Inside a powered knee, a small planetary gear runs in 3 g of grease under an electric motor. Design the lid that keeps the grease out of the motor.

Datum is the end face of the housing's boss, with the axis through its centre. The boss has a 59 mm bore. The motor's stator, 62 mm in bore, surrounds it, flush with the datum, and its windings begin at radius 33.3 mm. Inside the bore, turning screw heads come up to 4 mm below the datum. Above, the spinning rotor hub begins 4 mm over the datum. Its neck, 13 mm in diameter, passes down through the lid at up to 760 rpm, and must not be braked. It flares into the hub over the top 2 mm.

There is no pressure and no load beyond shaking; the space gets warm. 200 a year.

Grease does not run like oil, so a close gap will hold it and a rubbing seal would only brake the knee. I leave 0.4 mm round the neck. A collar 4.2 mm long makes that gap a long, narrow path.

The part carries nothing, so it is printed in PA12 with walls of 1.2 to 1.5 mm. A ring 58.8 mm across and 3 mm deep drops into the housing's bore and centres the lid. A flat rim, 64 mm across, rests on the boss and just overlaps the stator's face, 1.3 mm short of the windings. It is bonded there.

Height is checked both ways. The collar and ring end 3 mm below the datum, 1 mm clear of the turning screw heads. The top stands 1.2 mm above it, 2.8 mm under the hub and below the flare of the neck. The ring has a small lead-in so that it starts easily.

The part in CadQuery (millimetres):

```python
"""Gear lid. Keeps 3 g of lithium complex EP grease in the gears and the needle bearings. The datum, the boss's end face, lies at z = 24, and z points to the rotor hub."""

import cadquery as cq

LEAD_IN = 0.5
RING_R = 29.5
STATOR_R = (31, 40.5)
STATOR_Z = 12
STATOR_STACK = 12
HUB_NECK_R = 6.5
GEAR_LID_T, GEAR_LID_SPIGOT, GEAR_LID_GAP = 1.2, 3, 0.4


def turned(profile):
    """The solid that a profile of (radius, z) sweeps about z."""
    return cq.Workplane("XZ").polyline(profile).close().revolve(360, (0, 0), (0, 1))


STATOR_TOP = STATOR_Z + STATOR_STACK

bore, spigot, rim, foot, top = HUB_NECK_R + GEAR_LID_GAP, RING_R - 0.1, STATOR_R[0] + 1, STATOR_TOP - GEAR_LID_SPIGOT, STATOR_TOP + GEAR_LID_T
lid = turned([(bore, foot), (bore + GEAR_LID_T, foot), (bore + GEAR_LID_T, STATOR_TOP), (spigot - 1.5, STATOR_TOP), (spigot - 1.5, foot), (spigot - LEAD_IN, foot), (spigot, foot + LEAD_IN),
              (spigot, STATOR_TOP), (rim, STATOR_TOP), (rim, top), (bore, top)])

result = lid
```
